Carries the stator and both bearings of a drone's propeller motor. 2,000 a year.

Datum: the pod's mounting pads and the motor axis; up is positive.
- Pod: 32 mm register bore from 0 to −5.5; four M4 screws from below on a 40 mm circle, reaching +10.5. The pads are a ring round the register, 37 mm outside, a 9 mm disc at each screw, two more such discs 27 mm from the axis, 90° either side of the plug, and a rim round the plug.
- Stator: 50 mm bore, from +7 to +27; its winding hangs down to +3.5.
- Bearings: 12 x 28 x 8 mm, from −3 to +5 and from +20 to +28. Lift pulls the lower one up with 130 N; landings push it down. A wave spring, 1.2 mm high when fitted, pushes the upper one's outer ring up. Neither ring may creep.
- Plug: 21 x 7 mm with round ends, centred 31.5 mm from the axis, long side tangential, passes up to the winding.
- Magnet ring: 88 mm outside, turning, from +4 up.

Torque peaks at 5 N m. Cooling air arrives through the 2.5 mm gap that the pads leave under this part, and must reach the winding. Wet, dusty surroundings.

Both bearings and the stator must share one axis, so I turn the part from 6061-T6 bar. It carries heat well and weighs little.

The lower bearing goes in from below, pressed by 0.018 mm, up to a 24.5 mm shoulder that takes the lift. A circlip groove under it takes landing loads. The press alone doesn't keep this ring from creeping: by 75 °C the aluminium has outgrown the steel by 28 x 0.0000115 x 55 = 0.018 mm, and the loosest N7 pair, a 27.993 mm seat on a 27.991 mm ring, has 0.002 mm of play even when cold. So the ring must also be bonded in with retaining compound, kept clear of the bearing's seals. The upper seat is 0.02 mm large so the spring can move the ring, and a groove for an O-ring keeps it from creeping.

The stator is bonded on a 49.94 mm seat above a 54 mm shoulder. At 5 N m the bond sees 200 N over 3,100 mm², under 0.1 MPa.

Eight 7.5 mm vents run up between seat and bearings, on the same 40 mm circle as the four M4 threads. The pod's ring pad covers about a fifth of each vent's mouth. They leave 1.2 mm of wall to the stator seat and about 1 mm to the O-ring groove, which is as thin as I'd go. An 86 mm flange, 1.5 mm thick, closes the underside, with a slot for the plug. It ends 2.5 mm below the magnet ring, so air and water can leave there.

CAD program (FreeCAD, mm):

```python
"""Motor base. z = 0 lies 9 mm below the pod's pads, which are the brief's datum."""

import math
import FreeCAD as App
import Part
from FreeCAD import Vector

EDGE = 0.5  # lead-in chamfer
PITCH = {3: 0.5, 4: 0.7, 5: 0.8, 8: 1.25}  # ISO coarse threads
CORE = {3: 2.5, 4: 3.3, 5: 4.2}
DRILL_POINT = 140
POD_TOP = 9
DECK_T = 3
AIR_GAP = 2.5
DECK_TOP = POD_TOP - AIR_GAP
DECK_Z = DECK_TOP - DECK_T
PHASE_R = 31.5
PHASE_PLUG_L = 21
PHASE_PLUG_W = 7
REGISTER_D, MOTOR_PCD, MOTOR_TAP = 32, 40, 12
BASE_D, BASE_T, BASE_BOTTOM, BASE_TOP, BEARING_Z = 86, 1.5, DECK_Z, 37, 6
STATOR_BORE = 50
STATOR_Z = 16
STATOR_SHOULDER_D = 54
GLUE_PLAY = 0.06
VENT_D, VENT_ANGLES = 7.5, (15, 75)
BEARING_D = 28
BEARING_W = 8
BEARING_SHOULDER_D = 24.5
BEARING_PRESS, BEARING_SLIDE = 0.018, 0.02  # the lower seat is N7: a press of 0.018 grips to 75 C, a looser pair less far; the upper bearing slides under the wave spring
CIRCLIP_D = 29.4
CIRCLIP_GROOVE_W = 1.3
CORD_GROOVE_D = 30.4
CORD_GROOVE_W = 2
WAVE_GAP = 1.2


def tan(angle):
    return math.tan(math.radians(angle))


def polar(radius, angle):
    return radius * math.cos(math.radians(angle)), radius * math.sin(math.radians(angle))


def lathed(profile):
    """A round body from its half section: (radius, z)."""
    points = [Vector(r, 0, z) for r, z in profile]
    face = Part.Face(Part.makePolygon(points + points[:1]))
    return face.revolve(Vector(0, 0, 0), Vector(0, 0, 1), 360)


def drill_depth(thread, depth):
    return depth + 3 * PITCH[thread]


def tapped(thread, depth):
    """A blind tapped hole, from z = 0 downward, with its core hole and the drill's point."""
    core, end = CORE[thread] / 2, drill_depth(thread, depth)
    return lathed([(0, 0), (thread / 2, 0), (thread / 2, -depth), (core, -depth), (core, -end), (0, -end - core / tan(DRILL_POINT / 2))])


MOTOR_SCREWS = [polar(MOTOR_PCD / 2, 45 + 90 * k) for k in range(4)]
VENTS = [polar(MOTOR_PCD / 2, angle + 90 * k) for k in range(4) for angle in VENT_ANGLES]


def phase_slot(play):
    """The outline of the motor's plug, so much larger."""
    r = (PHASE_PLUG_W + play) / 2
    h = (PHASE_PLUG_L + play) / 2 - r
    a, b = Vector(PHASE_R + r, -h, 0), Vector(PHASE_R + r, h, 0)
    c, d = Vector(PHASE_R - r, h, 0), Vector(PHASE_R - r, -h, 0)
    return Part.Face(Part.Wire([
        Part.LineSegment(a, b).toShape(),
        Part.Arc(b, Vector(PHASE_R, h + r, 0), c).toShape(),
        Part.LineSegment(c, d).toShape(),
        Part.Arc(d, Vector(PHASE_R, -h - r, 0), a).toShape(),
    ]))


STATOR_SEAT_R = (STATOR_BORE - GLUE_PLAY) / 2
REGISTER_R = REGISTER_D / 2 - 0.02
BASE_OUTSIDE = [(REGISTER_R - EDGE, BASE_BOTTOM), (REGISTER_R, BASE_BOTTOM + EDGE), (REGISTER_R, POD_TOP), (BASE_D / 2, POD_TOP), (BASE_D / 2, POD_TOP + BASE_T),
                (STATOR_SHOULDER_D / 2, POD_TOP + BASE_T), (STATOR_SHOULDER_D / 2, STATOR_Z), (STATOR_SEAT_R, STATOR_Z), (STATOR_SEAT_R, BASE_TOP - EDGE),
                (STATOR_SEAT_R - EDGE, BASE_TOP)]
UPPER_SEAT_R, LOWER_SEAT_R, WAVE_Z = (BEARING_D + BEARING_SLIDE) / 2, (BEARING_D - BEARING_PRESS) / 2, BASE_TOP - BEARING_W - WAVE_GAP
BASE_INSIDE = [(UPPER_SEAT_R + EDGE, BASE_TOP), (UPPER_SEAT_R, BASE_TOP - EDGE), (UPPER_SEAT_R, WAVE_Z), (BEARING_SHOULDER_D / 2, WAVE_Z),
               (BEARING_SHOULDER_D / 2, BEARING_Z + BEARING_W), (LOWER_SEAT_R, BEARING_Z + BEARING_W), (LOWER_SEAT_R, BASE_BOTTOM + EDGE),
               (LOWER_SEAT_R + EDGE, BASE_BOTTOM)]
CORD_Z = BASE_TOP - BEARING_W / 2
BASE_GROOVES = ((CIRCLIP_D, BEARING_Z - CIRCLIP_GROOVE_W, CIRCLIP_GROOVE_W), (CORD_GROOVE_D, CORD_Z - CORD_GROOVE_W / 2, CORD_GROOVE_W))  # diameter, lower flank, width

base = lathed(BASE_OUTSIDE + BASE_INSIDE)
for x, y in VENTS:
    base = base.cut(Part.makeCylinder(VENT_D / 2, BASE_TOP + 1, Vector(x, y, 0)))
for d, z, width in BASE_GROOVES:
    base = base.cut(Part.makeCylinder(d / 2, width, Vector(0, 0, z)))
base = base.cut(phase_slot(GLUE_PLAY).extrude(Vector(0, 0, POD_TOP + BASE_T)))
for x, y in MOTOR_SCREWS:
    hole = tapped(4, MOTOR_TAP)
    hole.Placement = App.Placement(Vector(x, y, POD_TOP), App.Rotation(Vector(1, 0, 0), 180))
    base = base.cut(hole)

result = base
Part.show(result)
```
